A hand valve on top of a vacuum lifter is carried by one threaded socket, which is also its air connection to the tank below. Please design that socket.

It stands on a 3.04 mm steel sheet, over a 22.2 mm hole. A brass elbow screws in from above with a G3/8 thread 10 mm long. The elbow's shoulder lies 18 mm below the valve's axis, and that axis has to be 28 mm above the sheet. The hand pushes the valve sideways with up to 50 N at that height, thousands of times, and people will also grab it. The tank is at up to -80 kPa, so the joint to the sheet must be airtight. There is free space for 25 mm around the hole's centre. Outdoor use; 150 a year.

The elbow fixes the height: 28 - 18 = 10 mm above the sheet. I turn the socket from S235 bar, so it can be welded to the sheet, and tap it G3/8 right through. With the spigot it is 13 mm long, enough for the elbow's 10 mm of thread.

The body is 26 mm across, which leaves 4.7 mm of wall outside the thread. A 22 mm spigot as long as the sheet is thick centres it in the hole.

The push of 50 N at 28 mm is only 1.4 N·m, but it repeats and lands on thin sheet. So the base flares to 34 mm: a cone that is 1 mm thick at its rim and meets the body 4 mm up. It spreads the load and moves the seal weld away from the thread. The top edge has a 1 mm chamfer, the spigot 0.5.

The part in OpenSCAD (millimetres):

```openscad
// Valve boss.

$fn = 96;

G38 = 16.66;
SHEET = 3.04;
TOP = 272;
VALVE_Z = 300;
VALVE_BOSS_D = 26;
VALVE_BOSS_SPIGOT = 22;
VALVE_BOSS_FOOT = 4;
ELBOW_MALE = 18;
VALVE_BOSS_H = VALVE_Z - ELBOW_MALE - TOP;

diameter = VALVE_BOSS_D;
height = VALVE_BOSS_H;
spigot = VALVE_BOSS_SPIGOT;
thread = G38;
foot = VALVE_BOSS_FOOT;

top_chamfer = 1;
spigot_chamfer = 0.5;

// Half the section of a round piece, as (radius, z).
module half_section() {
    polygon([
        [thread / 2, -SHEET],
        [spigot / 2 - spigot_chamfer, -SHEET],
        [spigot / 2, -SHEET + spigot_chamfer],
        [spigot / 2, 0],
        [diameter / 2 + foot, 0],
        [diameter / 2 + foot, 1],
        [diameter / 2, foot],
        [diameter / 2, height - top_chamfer],
        [diameter / 2 - top_chamfer, height],
        [thread / 2, height]
    ]);
}

rotate_extrude() half_section();
```
